Wanted: the first wheel after the motor in a small servo. The motor's pinion has 11 teeth, module 0.3, shift +0.45, and stands 9.1 mm away; we want a reduction close to 4.45. It delivers 14 mN m at stall.

Heights are from the face that this gear rests on. The motor pinion's teeth run from -1.3 to 1.1. The wheel is carried by its own pinion, which has a stub of 3.525 mm, 0.8 long, starting at 0.1, with a shoulder above. The next gear's wheel passes overhead at 1.7, and a boss lies below at -0.1. On the other side, 11.1 mm away, stands a 6.5 mm shaft.

The wheel turns at up to 4,150 rpm in grease, and 200,000 are needed each year.

Little force arrives here: 14 mN m on a pitch radius of 1.65 mm is 8.5 N. Over a 0.8 mm face that is 35 MPa before the tooth form factor, so a thin steel wheel without hardening will do. I turn and ream it from 42CrMo4 bar, then hob it on its bore, which keeps the teeth true to the axis.

Eleven teeth times 4.45 gives 49. At module 0.3, with a shift of -0.1, the wheel is 15.2 mm over the tips. That passes the neighbouring shaft with 0.25 mm to spare.

The thickness equals the stub's length, 0.8 mm, and leaves 0.8 to the wheel above. The bore is 3.5 mm, for 0.025 mm of press on the stub. A 0.1 mm countersink on the upper side guides the stub in.

The model, in CadQuery:

```python
"""Wheel 1. Z = 0 is its underside, 0.1 above the face that the brief's heights start from."""

import math
import cadquery as cq

backlash = 0.015                            # off the thickness of each tooth


class Gear:
    def __init__(self, teeth, module, shift, tip_d, pressure_angle=20, backlash=backlash):
        self.teeth = teeth
        self.module = module
        self.shift = shift
        self.tip_d = tip_d
        self.pressure_angle = pressure_angle
        self.backlash = backlash


wheel_1 = Gear(49, 0.3, -0.1, 15.2)
edge_break = 0.1
wheel_1_t = 0.8
wheel_1_bore = 3.5


def polar(r, angle):
    return r * math.cos(angle), r * math.sin(angle)


def tooth_gaps(gear, height):
    """The gaps between a gear's teeth; one tooth points along +x."""
    m, angle = gear.module, math.radians(gear.pressure_angle)
    pitch_r = m * gear.teeth / 2
    base_r, root_r, outer_r = pitch_r * math.cos(angle), pitch_r - m * (1.25 - gear.shift), gear.tip_d / 2 + m / 10
    thickness = m * (math.pi / 2 + 2 * gear.shift * math.tan(angle)) - gear.backlash
    involute = lambda a: math.tan(a) - a

    def flank(r, side):
        tooth = thickness / (2 * pitch_r) + involute(angle) - involute(math.acos(base_r / r))
        return polar(r, side * (math.pi / gear.teeth - tooth))

    foot_r = root_r + m / 5
    middle_r = (foot_r + outer_r) / 2
    gap = (
        cq.Workplane("XY")
        .moveTo(*flank(foot_r, -1))
        .threePointArc((root_r, 0), flank(foot_r, 1))
        .threePointArc(flank(middle_r, 1), flank(outer_r, 1))
        .threePointArc((outer_r, 0), flank(outer_r, -1))
        .threePointArc(flank(middle_r, -1), flank(foot_r, -1))
        .close()
        .extrude(height)
        .val()
    )
    return (
        cq.Workplane("XY")
        .polarArray(0, 180 / gear.teeth, 360, gear.teeth)
        .eachpoint(lambda loc: gap.moved(loc))
    )


teeth = wheel_1
thickness = wheel_1_t
bore = wheel_1_bore

wheel = (
    cq.Workplane("XY")
    .circle(teeth.tip_d / 2)
    .extrude(thickness)
    .faces(">Z")
    .workplane()
    .cskHole(bore, bore + 2 * edge_break, 90)
    .cut(tooth_gaps(teeth, thickness))
)

result = wheel
```
